Needed: a hinge pin for the arm that carries a scrubber's squeegee, 1,000 a year.

All widths are centred on the machine's middle. The arm is a sheet channel, 140 mm over its two 4 mm sides, with holes of 10.25 mm. Outside it stand two lugs on the chassis, 155.2 mm over their outer faces. Each lug holds a plastic bush with a 10 mm bore, 7 mm long, which ends flush with that outer face.

The arm moves through about 16°, slowly, a few dozen times a day. If someone steps on one end of the raised squeegee, one side carries 910 N. Dirty water and detergent run over the hinge, and nobody will grease it. Once a drive wheel and its bracket are off, a mechanic must be able to take the pin out from the side with simple tools, and put the same pin back.

Water without grease calls for stainless steel; grade 303 turns and grooves cleanly. The bushes set the diameter: the pin is ground to 9.94 mm, which leaves running play and a smooth surface for the plastic.

Arm side and bush lie close together, with about 6 mm between their middles. So 910 N bends the pin with only 5.6 N m, or 58 MPa. On the bush it makes 910 / (10 × 7) = 13 MPa.

A head or a thread would need a second form at one end. I cut a groove near each end instead, 8 mm across and 1.05 wide, for standard E-clips. The grooves lie 156 mm apart, 0.8 more than the lugs, so the clips never squeeze them. Beyond each groove 3 mm of pin remains to back the clip, which makes 164.1 mm in all. Chamfers of 0.8 mm lead the pin through the bushes without shaving them.

CAD program (FreeCAD, mm):

```python
"""Arm pin."""

import FreeCAD as App
import Part
from FreeCAD import Vector

LINK_T = 6
PIN_D = 10
PIN_PLAY = 0.06
PIN_TIP, PIN_CHAMFER, CLIP_PLAY = 3, 0.8, 0.05
ARM_LUG_X = 71.6


def sleeve(outside, inside, length, base):
    tube = Part.makeCylinder(outside / 2, length, base)
    return tube.cut(Part.makeCylinder(inside / 2, length, base))


diameter = PIN_D
grip = 2 * (ARM_LUG_X + LINK_T) + 0.8

groove, clip = 8, 1  # DIN 6799: groove, thickness
wide = clip + CLIP_PLAY
length = grip + 2 * (wide + PIN_TIP)
pin = Part.makeCylinder((diameter - PIN_PLAY) / 2, length, Vector(0, 0, -length / 2))
pin = pin.makeChamfer(PIN_CHAMFER, [e for e in pin.Edges if isinstance(e.Curve, Part.Circle)])
for z in (grip / 2, -grip / 2 - wide):
    pin = pin.cut(sleeve(2 * diameter, groove, wide, Vector(0, 0, z)))

result = pin
Part.show(result)
```
